Inside a chuck, a scroll ring turns on a hub 46 mm in diameter, and this part keeps it in place and holds the grease. Distances run forward from the hub's end face, which has three M4 threads on a 40 mm circle and a 33 mm through bore for tools. The scroll's rear shoulder, 46 to 51 mm in diameter, is 19.5 mm forward. Three pinions lie 11.5 mm forward, midway between the screws: their 6 mm pilots enter the hub, and their teeth begin 25.8 mm from the axis. Behind the hub is a 72 mm recess, closed 7.5 mm back by a flange; the M4 heads, 4 mm high, must fit in there too. One per chuck, 500 a year.

The scroll can only be reached past the pinions, so the part is a disc with a sleeve that passes around them. It is turned from C45, and the notches are then milled.

The sleeve is 19.4 mm long and ends 0.1 mm short of the scroll's shoulder, so the scroll can turn. It is 50 mm outside, clear of the 51 mm shoulder and 0.8 mm short of the pinion teeth. The 46.2 mm bore slips over the hub.

Three notches, 8 mm wide, start 7.5 mm up and are open at the front. They straddle the 6 mm pilots with 1 mm to spare, so the cover goes on last, with the pinions in place.

The disc is 71.8 mm across to close the grease space. At 3 mm thick, with 4 mm screw heads, it leaves 0.5 mm to the flange.

The model, in FreeCAD:

```python
"""Chuck cover. Its sleeve keeps the scroll in; its origin is on the hub's end."""

import FreeCAD as App
import Part
from FreeCAD import Vector

PLAY = 0.05
THROUGH_D = 33
RECESS_D = 72
CHUCK_HUB_D = 46
HUB_END = -39.5
COVER_CIRCLE = 40
PINION_ANGLES = (60, 180, 300)
BOLT_ANGLES = (0, 120, 240)
SCROLL_LAND = 8
PINION_Z = -28
COVER_T, SLEEVE_D, NOTCH_W, NOTCH_FLOOR = 3, 50, 8, 7.5


def rod(d, z0, z1, x=0):
    return Part.makeCylinder(d / 2, abs(z1 - z0), Vector(x, 0, min(z0, z1)))


def turned(shape, angle):
    return shape.rotated(Vector(0, 0, 0), Vector(0, 0, 1), angle)


sleeve = PINION_Z + SCROLL_LAND - HUB_END - 2 * PLAY
cover = rod(RECESS_D - 0.2, -COVER_T, 0).fuse(rod(SLEEVE_D, 0, sleeve))
cover = cover.cut(rod(CHUCK_HUB_D + 0.2, 0, sleeve))
cover = cover.cut(rod(THROUGH_D, -COVER_T, 0))

notch = Part.makeBox(10, NOTCH_W, sleeve, Vector(SLEEVE_D / 2 - 5, -NOTCH_W / 2, NOTCH_FLOOR))
for a in PINION_ANGLES:
    cover = cover.cut(turned(notch, a))

bolt_hole = rod(4.5, -COVER_T, 0, COVER_CIRCLE / 2)
for a in BOLT_ANGLES:
    cover = cover.cut(turned(bolt_hole, a))

result = cover.removeSplitter()
Part.show(result)
```
